The top plate of a radio-controlled brick vehicle covers a control box, yet leaves its switch, charging socket and lamps within reach. Measured from the plate's middle, it is held by two rows of six studs, at x = -20 and x = +20 mm, with 8 mm pitch across; studs are 4.8 mm across and 1.7 mm high. Between those rows it rests on smooth strips from y = 16.1 to 23.9 mm on each side. The control box ends at the same level in a rim 31.6 x 19 mm outside and 29.4 x 16.2 mm inside, centred on the plate, and everything inside the rim must stay open. A child's hand presses with 50 N at y = 12 mm. Outside the opening the top carries studs on the same grid, in a course 3.2 mm high. The pieces around it end at a 48 mm square. We need 20,000 a year, for indoor use.

The plate must stay on while the owner switches and charges, so the opening goes right through it: 32.2 x 16.2 mm, the space of 4 x 2 studs. That leaves 28 studs on top. The piece is moulded in ABS, which keeps the 0.02 mm grip on the studs below.

The opening takes away the round tubes that would grip the inner side of the end rows. A wall 1.5 mm thick round the hatch replaces them, with three posts at each end between the studs. The two middle studs in each of those rows are then held in a 4.78 mm gap.

The long sides of the same wall stand on the control box's rim. The hand's load at 12 mm falls between this wall, which ends at 9.6 mm, and a row of tubes that begins at 12.7 mm and stands partly on the smooth strip, so the 1.1 mm top has only short spans. The studs nearest the middle are gone, so the tool fills the plate from its lower rim.

The model, in CadQuery:

```python
"""Deck. Six by six plate with an open hatch over the controls."""

import math
import cadquery as cq

PITCH = 8
PLATE = 3.2
GAP = 0.1  # every piece stands this far inside its grid lines
UNIT = PITCH - 2 * GAP
STUD_D = 4.8
STUD_H = 1.7
STUD_LEAD = 0.2
DIMPLE_D = 2.8  # cores each stud from below
GRIP = 0.02  # interference of studs, about 3 N a stud; brick moulds hold these faces to 0.01
TOP = 1.1
SEAT = PLATE - TOP  # depth of the undrafted stud seat
WALL = (UNIT - STUD_D + GRIP) / 2
TUBE_D = PITCH * math.sqrt(2) - STUD_D + GRIP
TUBE_BORE = 4.7
POST_D = PITCH - STUD_D + GRIP
POST_BORE = 1.2  # in the deck
DRAFT = 0.6
LEAN = math.tan(math.radians(DRAFT))
HATCH_L, HATCH_W = 4 * PITCH, 2 * PITCH  # in the deck, over switch, charging socket and lamps
UP = (True, True, False)


def grid(nx, ny):
    return [((i - (nx - 1) / 2) * PITCH, (j - (ny - 1) / 2) * PITCH) for i in range(nx) for j in range(ny)]


def gripper(outer, bore, height):
    """Post or tube under a brick: straight where the studs grip it."""
    core = cq.Solid.makeCone(bore / 2, bore / 2 - 2 * height * LEAN, height)
    return cq.Workplane("XY").circle(outer / 2).extrude(height).cut(cq.Workplane(obj=core))


stud = cq.Workplane("XY").circle(STUD_D / 2).extrude(STUD_H).faces(">Z").edges().chamfer(STUD_LEAD)
dimple = cq.Solid.makeCone(DIMPLE_D / 2, DIMPLE_D / 2 - 0.2, STUD_H)
tube = gripper(TUBE_D, TUBE_BORE, SEAT)
post = gripper(POST_D, POST_BORE, SEAT)

# studs stand all round the hatch
stud_places = [(x, y) for x, y in grid(6, 6) if abs(x) > HATCH_L / 2 or abs(y) > HATCH_W / 2]
studs = (
    cq.Workplane("XY", origin=(0, 0, PLATE))
    .pushPoints(stud_places)
    .eachpoint(lambda loc: stud.val().moved(loc), useLocalCoordinates=True)
)
dimples = (
    cq.Workplane("XY", origin=(0, 0, PLATE - TOP))
    .pushPoints(stud_places)
    .eachpoint(lambda loc: dimple.moved(loc), useLocalCoordinates=True)
)

# a wall and posts take the tubes' place round the hatch
tubes = (
    cq.Workplane("XY")
    .rarray(PITCH, 4 * PITCH, 5, 2)
    .eachpoint(lambda loc: tube.val().moved(loc), useLocalCoordinates=True)
)
posts = (
    cq.Workplane("XY")
    .rarray(HATCH_L + PITCH, PITCH, 2, 3)
    .eachpoint(lambda loc: post.val().moved(loc), useLocalCoordinates=True)
)
hatch_wall = cq.Workplane("XY").box(
    HATCH_L + 2 * (GAP + WALL), HATCH_W + 2 * (GAP + WALL), SEAT, centered=UP
)

room = cq.Workplane("XY").box(
    6 * PITCH - 2 * (GAP + WALL), 6 * PITCH - 2 * (GAP + WALL), SEAT, centered=UP
)

# the hatch widens upwards
hatch_h = PLATE + STUD_H
hatch = (
    cq.Workplane("XY")
    .rect(HATCH_L + 2 * GAP, HATCH_W + 2 * GAP)
    .workplane(offset=hatch_h)
    .rect(HATCH_L + 2 * (GAP + hatch_h * LEAN), HATCH_W + 2 * (GAP + hatch_h * LEAN))
    .loft(ruled=True)
)

result = (
    cq.Workplane("XY")
    .rect(6 * PITCH - 2 * GAP, 6 * PITCH - 2 * GAP)
    .extrude(PLATE, taper=DRAFT)
    .cut(room)
    .union(studs)
    .cut(dimples)
    .union(tubes)
    .union(hatch_wall)
    .union(posts)
    .cut(hatch)
)
```
